A servo turns the figure on top of a guide robot through one pair of gears. This is the gear on the servo.

- Datum: the shoulder under the servo's spline; z up along the shaft.
- Spline: 25 teeth, 5.9 mm across, 4.3 mm long, with an M3 thread in its end for a button-head screw and a 7 mm washer, 0.5 mm thick.
- Mating gear: 45 teeth, module 1, 20° pressure angle, its axis 41 mm away, its face from z = 2.5 to 7.5.
- Room: the deck is at z = −1 and a tray's underside at z = 8. Nothing may stand above the gear's top face.
- Torque: 2.5 N m when the servo stalls. It swings through 292° and back, slowly, with little backlash and no regular oiling.
- Quantity: 10 a year.

Centres of 41 mm and 45 teeth on the other gear leave 82 − 45 = 37 teeth. At stall the tooth force is 2.5 N m / 18.5 mm = 135 N. On a face 4.5 mm wide that is about 80 MPa at the root, which brass carries. Brass also runs dry, and broaches cleanly for the fine spline.

The blank is turned, the spline broached, and the teeth hobbed on that bore so that they run true to the shaft. The teeth are thinned by 0.1 mm for backlash.

The mating gear starts 2.5 mm above the shoulder, so the teeth run from z = 2.5 to 7 and only a 12 mm hub reaches down to the servo. The splined bore is 4.5 mm long, 0.2 more than the spline, so the washer clamps the gear and not the shaft's end. Washer and screw head lie in an 8 mm recess, 2.5 mm deep, below the top face.

CAD program (FreeCAD, mm):

```python
"""Yaw pinion."""

from math import acos, cos, pi, radians, sin, tan

import FreeCAD as App
import Part
from FreeCAD import Vector

GEAR_Z = 70.5
GEAR_MODULE = 1
PINION_TEETH = 37
BACKLASH = 0.1
PINION_Z = 68
PINION_W = 4.5
PINION_HUB_D = 12
PINION_RECESS_D = 8
PINION_SPLINE_L = 4.5
BIG_SERVO = dict(l=40, w=20, h=37, out=10, lug_z=27, lug_t=2.5, span=54, cap_d=13, cap_h=4.5, teeth=25, d=5.9, spline=4.3, holes=[(-14, -5), (-14, 5), (34, -5), (34, 5)], hole_d=3.4, screw=3)


def polar(r, angle):
    return Vector(r * cos(radians(angle)), r * sin(radians(angle)), 0)


def spline_points(teeth, d):
    return [polar(d / 2 - 0.25 * (k % 2), 180 * k / teeth) for k in range(2 * teeth)]


def gear_outline(teeth):
    """Involute teeth of 20 degrees, the first on the x axis."""
    pitch = GEAR_MODULE * teeth / 2
    base, tip, root = pitch * cos(radians(20)), pitch + GEAR_MODULE, pitch - 1.25 * GEAR_MODULE
    involute = lambda r: tan(acos(min(base / r, 1))) - acos(min(base / r, 1))
    half = lambda r: ((pi * GEAR_MODULE / 2 - BACKLASH) / 2 / pitch + involute(pitch) - involute(r)) * 180 / pi
    edges = []
    for k in range(teeth):
        mid = 360 * k / teeth
        rising = [polar(r, mid - half(r)) for r in (root, pitch, tip)]
        falling = [polar(r, mid + half(r)) for r in (tip, pitch, root)]
        edges.append(Part.Arc(*rising).toShape())
        edges.append(Part.LineSegment(rising[-1], falling[0]).toShape())
        edges.append(Part.Arc(*falling).toShape())
        edges.append(Part.LineSegment(falling[-1], polar(root, mid + 360 / teeth - half(root))).toShape())
    return Part.Face(Part.Wire(edges))


PINION_H = GEAR_Z + PINION_W - PINION_Z

gear = gear_outline(PINION_TEETH).extrude(Vector(0, 0, PINION_W))
gear.translate(Vector(0, 0, PINION_H - PINION_W))
hub = Part.makeCylinder(PINION_HUB_D / 2, PINION_H)
pinion = gear.fuse(hub).removeSplitter()

# 25-tooth servo spline
points = spline_points(BIG_SERVO["teeth"], BIG_SERVO["d"] + 0.04)
spline = Part.Face(Part.makePolygon(points + points[:1])).extrude(Vector(0, 0, PINION_H))
pinion = pinion.cut(spline)

recess = Part.makeCylinder(PINION_RECESS_D / 2, PINION_H - PINION_SPLINE_L, Vector(0, 0, PINION_SPLINE_L))
pinion = pinion.cut(recess)

result = pinion.removeSplitter()
Part.show(result)
```
